A flexible shaft coupling has a pack of thin steel discs, 8 mm thick in all, between two flanges. Six bolts on a 210 mm circle hold it, three to each flange. This part sits on both sides of the pack at every bolt and keeps it off the flanges.
- Bolts: M16, class 10.9, with a 17 mm fitted shank, tightened to about 78 kN. On half of these parts a nut, 24 mm across flats, bears directly.
- The discs are rounded to an 18 mm radius round each bolt.
- Both shaft ends stand 12 mm proud of their flange faces, toward each other, and must not touch.
- At peak torque each bolt passes on 10.9 kN sideways.
- Open air in a factory hall, some oil.
- 3,600 a year.

The shaft ends set the thickness. Together they reach 24 mm into the space between the flanges. With the 8 mm pack and a washer on each side, 9 mm washers open that space to 26 mm and leave 2 mm between the ends. At 8 mm they would touch.

The outside is 36 mm, the same as the rounded lobes of the discs, so the pack is gripped out to its rim at each bolt. Inward the discs run on 6.5 mm past the washer, to their 161 mm hole. The bore is 17.1 mm and slides over the fitted shank. Toward the pack, about 700 mm² inside the 0.5 mm chamfers carries the bolt's 78 kN at 110 MPa. A nut's bearing face may be only 22.5 mm across, which leaves about 140 mm² at 560 MPa. C45 still takes that without hardening, as it bears some 700 MPa under a nut. With friction of 0.15 that clamp holds 11.7 kN, slightly more than the 10.9 kN at peak. Oil between the faces can lower the friction to 0.1 and the hold to 7.8 kN, which is too little alone. The fitted shank, in reamed 17 mm holes in flange and discs, then takes the rest; even the whole 10.9 kN would shear it at only 48 MPa. It would bend it more, as the middle of the pack lies 13 mm off the flange: at 294 MPa. With 344 MPa from the clamp that makes about 640 MPa, and a class 10.9 bolt yields only at some 900 MPa.

A standard M16 washer is far too thin, so these are turned from bar. At 3,600 a year that is steady lathe work. They are blackened against rust.

The part in CadQuery (millimetres):

```python
"""Disc washer."""

import cadquery as cq

EASY = 0.1
FIT_D = 17
DISC_WASHER_D = 36
DISC_WASHER_T = 9
EDGE = 0.5

result = (
    cq.Workplane("XY")
    .circle(DISC_WASHER_D / 2)
    .circle((FIT_D + EASY) / 2)
    .extrude(DISC_WASHER_T)
    .edges("%CIRCLE")
    .chamfer(EDGE)
)
```
